A dredging crawler's slurry line ends at the rear in a DN65 cam-lock coupling, to which the shore hose is locked. Design the part that holds this coupling on the hull's lid.

1. Two M8 lid bolts, 76 mm apart across the machine, are free to hold it. The lid's rear edge is 15 mm behind their line.
2. The coupling's axis runs fore and aft, midway between the bolts and 75 mm above the lid. Its flange, 90 mm across, seats on a face 75 mm behind the bolts.
3. The coupling's G2 1/2 thread, 75.2 mm across, passes forward through the part. A round nut, 92 mm across, clamps it from the front.
4. The shore hose can drag backward with 1,000 N.
5. It works under water among silt, and gets knocked on the quay.
6. 40 a year.

The drag acts 75 mm above the lid and tips the bracket over the lid's rear edge. The bolts are only 15 mm ahead of that edge, so they hold 1,000 × 75/15 = 5,000 N, or 2.5 kN each, which M8 carries.

The bracket is an angle of 8 mm stainless 304, 110 mm wide, laser-cut and bent once. The foot's overhang sees the most bending: 1,000 N × 71 mm on a section of 110 × 8 mm gives 61 MPa.

The upright is 138 mm high with a 76 mm hole for the thread. The bend's inside radius is 15 mm, so the upright is flat from 23 mm above the lid. The nut's lower edge comes down to 29 mm and seats fully.

The foot runs 35 mm forward of the bolts. The top corners are cut by 4 mm and the piece is tumbled, as hands and hoses meet it.

The part in FreeCAD (millimetres):

```python
"""Hose bracket. Carries the slurry coupling, and takes the shore hose's drag into the rim through two of the lid's bolts.

x runs forward, with the bolts at x = -15; y = 0 is midway between them, and z counts up from the lid's top.
"""

import FreeCAD as App
import Part
from FreeCAD import Vector

CLEAR = {3: 3.2, 4: 4.5, 5: 5.5, 6: 6.6, 8: 9, 10: 11, 12: 13.5}
SLURRY_THREAD = 75.2
LID_X = 333
LID_LENGTH = 726
LID_T = 5
RIM_Z = 615
LID_Z = RIM_Z + LID_T
END_BOLTS = [76 * (k + 0.5) for k in range(-3, 3)]
BOLT_INSET = 15
BOLT_X = LID_LENGTH / 2 - BOLT_INSET
BRACKET_T = 8
BRACKET_BEND = 15
BRACKET_X = -90
BRACKET_TOE = 20
BRACKET_WIDTH = 110
BRACKET_HEIGHT = 138
COUPLING_Z = 695
BRACKET_BOLTS = [(-BOLT_X, y) for y in END_BOLTS[1:3]]
BRACKET_Y = (BRACKET_BOLTS[0][1] + BRACKET_BOLTS[1][1]) / 2
X = Vector(1, 0, 0)


def bent_section(corners, t, radius):
    """The section of a sheet with one square bend, from the corners of its middle line."""
    start, bend, end = corners
    u = (start - bend).normalize()
    v = (end - bend).normalize()
    w = (u + v).normalize()
    centre = bend + (u + v) * (radius + t / 2)
    outer = [centre - d * (radius + t) for d in (v, w, u)]
    inner = [centre - d * radius for d in (u, w, v)]
    start_out, start_in = start - v * (t / 2), start + v * (t / 2)
    end_out, end_in = end - u * (t / 2), end + u * (t / 2)
    curves = [
        Part.LineSegment(start_out, outer[0]),
        Part.Arc(*outer),
        Part.LineSegment(outer[2], end_out),
        Part.LineSegment(end_out, end_in),
        Part.LineSegment(end_in, inner[0]),
        Part.Arc(*inner),
        Part.LineSegment(inner[2], start_in),
        Part.LineSegment(start_in, start_out),
    ]
    return Part.Face(Part.Wire([c.toShape() for c in curves]))


x = BRACKET_X + BRACKET_T / 2
side = -BRACKET_WIDTH / 2
corners = [
    Vector(BRACKET_TOE, side, BRACKET_T / 2),
    Vector(x, side, BRACKET_T / 2),
    Vector(x, side, BRACKET_HEIGHT),
]
part = bent_section(corners, BRACKET_T, BRACKET_BEND).extrude(Vector(0, BRACKET_WIDTH, 0))

top_corners = [
    e for e in part.Edges
    if abs(e.CenterOfMass.z - BRACKET_HEIGHT) < 0.01
    and abs(abs(e.CenterOfMass.y) - BRACKET_WIDTH / 2) < 0.01
]
part = part.makeChamfer(4, top_corners)

for bolt_x, bolt_y in BRACKET_BOLTS:
    part = part.cut(Part.makeCylinder(CLEAR[8] / 2, 3 * BRACKET_T, Vector(LID_X + bolt_x, bolt_y - BRACKET_Y, -BRACKET_T)))
part = part.cut(Part.makeCylinder(SLURRY_THREAD / 2 + 0.4, 2 * BRACKET_T, Vector(x - BRACKET_T, 0, COUPLING_Z - LID_Z), X))

result = part
Part.show(result)
```
